This plate joins a rover's steering drive to the end of its suspension arm. Datum: the steering axis and the plate's underside; x runs along the arm.

- Below, on the axis: a reducer 63 mm across, with a 44 mm spigot 2.5 mm high, hollow to 38 mm, and six M4 threads on 55 mm, the first at 30 degrees.
- Above, on the same axis: a motor with an 18 mm pilot and four M3 threads on 28 mm. The two must be in line.
- Below, x 52 to 116: a tube socket 46 mm wide, with M5 threads at x 62 and 106, 18 mm to each side. Two 9 mm sleeves rise 3 mm out of it at x 68 and 100, each with an M6 bolt that needs a thread.
- An M8x1 sensor at x 37, looking down.
- A cover above needs M4 threads at x 84, 23 mm to each side.

Loads: 260 N up the axis, and 200 N sideways at the ground, 481 mm below. Four a year.

The drive hangs free between the reducer's edge and the socket, so the plate bends there. The ground force gives 97 N m and the wheel load another 10. At the sensor's hole 56 mm of width remains, and at 10 mm thickness the section modulus is 56 × 10² / 6 = 933 mm³. That makes 115 MPa, well under the 276 at which 6061-T6 yields.

The outline is laser-cut: round at the drive, tapering slightly to the socket's end. The fits are then milled. A 44 mm register, 3 mm deep, takes the reducer's spigot, and the motor's pilot bore lies on its axis, so the shaft enters the reducer straight. The motor's screw heads lie in the register, inside the hollow spigot.

Two 9 mm seats, 3 mm deep, receive the sleeves, which carry the side load in place of the screws. The M6 threads continue above them. The remaining holes are drilled and tapped in a jig.

CAD program (build123d, mm):

```python
"""Steering plate. The motor's pilot and the reducer's register lie on one axis. Four screws draw the socket against it, and the socket's sleeves enter it."""

from collections import namedtuple
from math import acos, atan2, cos, hypot, pi, radians, sin
from build123d import *

CLEAR = {2: 2.4, 3: 3.4, 4: 4.5, 5: 5.5, 6: 6.6, 8: 9}  # ISO 273 clearance holes
LEAD_IN = 0.5
REGISTER_DEPTH = 3
PIVOT_Z = 461
SOCKET_H = 40
SOCKET_X = (52, 116)
SOCKET_SCREWS = [(x, y) for x in (62, 106) for y in (-18, 18)]
SOCKET_BOLTS = (68, 100)
SLEEVE_D = 9
STEER_PLATE_Z = (PIVOT_Z + SOCKET_H / 2, PIVOT_Z + SOCKET_H / 2 + 10)
STEER_SENSOR_X = 37
SHELF_SCREWS = [(84, -23), (84, 23)]
Motor = namedtuple("Motor", "name d length encoder pilot shaft reach pcd screw count grams")
STEER_MOTOR = Motor("geared DC motor 24 V 70 W, 36 mm, 3.7:1, 0.4 N m at 1400 rpm, with encoder", 36, 70, (28, 10), 18, 8, 24, 28, 3, 4, 330)
Reducer = namedtuple("Reducer", "name ratio d length pcd screw count start out_d out_pcd out_screw out_count pilot spigot grams")
STEER_GEAR = Reducer("cycloidal reducer 63 mm, 47:1, 37 N m, with crossed roller bearing and lip seal", 47, 63, 41, 55, 4, 6, 30, 45, 33, 4, 6, 20, 44, 780)
Z = Vector(0, 0, 1)
MID = Align.CENTER
HIGH = Align.MAX
ADD = Mode.ADD
CUT = Mode.SUBTRACT
ORIGIN = [(0, 0)]


def polar(r, angle):
    return r * cos(radians(angle)), r * sin(radians(angle))


def bolt_circle(count, diameter, start=0, centre=(0, 0)):
    return [(centre[0] + x, centre[1] + y) for x, y in (polar(diameter / 2, start + 360 * k / count) for k in range(count))]


def on_z(z, points):
    return [(x, y, z) for x, y in points]


def facing(point, way):
    """A place whose -z runs along way, as a screw's shank does."""
    return Location(Plane(origin=point, z_dir=-way))


def drill(points, way, diameter, depth, mode=CUT):
    with Locations(*[facing(point, way) for point in points]):
        Cylinder(diameter / 2, depth, align=(MID, MID, HIGH), mode=mode)


def countersink(points, way, diameter, bore):
    with Locations(*[facing(point, way) for point in points]):
        Cone(bore / 2, diameter / 2, (diameter - bore) / 2, align=(MID, MID, HIGH), mode=CUT)


def disc(diameter, zs, mode=ADD, centre=(0, 0)):
    drill([(*centre, max(zs))], -Z, diameter, abs(zs[1] - zs[0]), mode)


def closed(pieces):
    """The face inside a chain of points and three-point arcs, which straight lines link."""
    edges = []
    for this, following in zip(pieces, pieces[1:] + pieces[:1]):
        if len(this) == 3:
            edges.append(Edge.make_three_point_arc(*this))
        if (this[-1] - following[0]).length > 1e-6:
            edges.append(Edge.make_line(this[-1], following[0]))
    face = Face(Wire(edges))
    return face if face.normal_at().Z > 0 else -face


def lobes(*circles):
    """The taut outline round circles (x, y, r), taken anticlockwise."""
    normals = [atan2(b[1] - a[1], b[0] - a[0]) - acos((a[2] - b[2]) / hypot(b[0] - a[0], b[1] - a[1])) for a, b in zip(circles, circles[1:] + circles[:1])]
    pieces = []
    for k, (x, y, r) in enumerate(circles):
        start, sweep = normals[k - 1], (normals[k] - normals[k - 1]) % (2 * pi)
        pieces.append([Vector(x + r * cos(start + sweep * t), y + r * sin(start + sweep * t)) for t in (0, 0.5, 1)])
    return closed(pieces)


def holes(points, diameter):
    """Round holes in the sketch in hand."""
    with Locations(*points):
        Circle(diameter / 2, mode=CUT)


def lead_in(point, way, bore):
    countersink([point], way, bore + 2 * LEAD_IN, bore)


def motor_holes(motor, centre=(0, 0)):
    return bolt_circle(motor.count, motor.pcd, 45, centre)


def case_holes(gear):
    return bolt_circle(gear.count, gear.pcd, gear.start)


bolts = [(x, 0) for x in SOCKET_BOLTS]
with BuildPart() as plate:
    with BuildSketch():
        add(lobes((0, 0, 33), (SOCKET_X[1] - 4, -26, 4), (SOCKET_X[1] - 4, 26, 4)))
        holes(ORIGIN, STEER_MOTOR.pilot)
        holes(motor_holes(STEER_MOTOR), CLEAR[3])
        holes(case_holes(STEER_GEAR), CLEAR[4])
        holes([(STEER_SENSOR_X, 0)], 8)
        holes(bolts, 6)
        holes(SOCKET_SCREWS, CLEAR[5])
        holes(SHELF_SCREWS, 4)
    extrude(amount=STEER_PLATE_Z[1] - STEER_PLATE_Z[0])
    disc(STEER_GEAR.spigot, (0, REGISTER_DEPTH), CUT)
    lead_in((0, 0, 0), Z, STEER_GEAR.spigot)
    drill(on_z(0, bolts), Z, SLEEVE_D, REGISTER_DEPTH)

result = plate.part
```
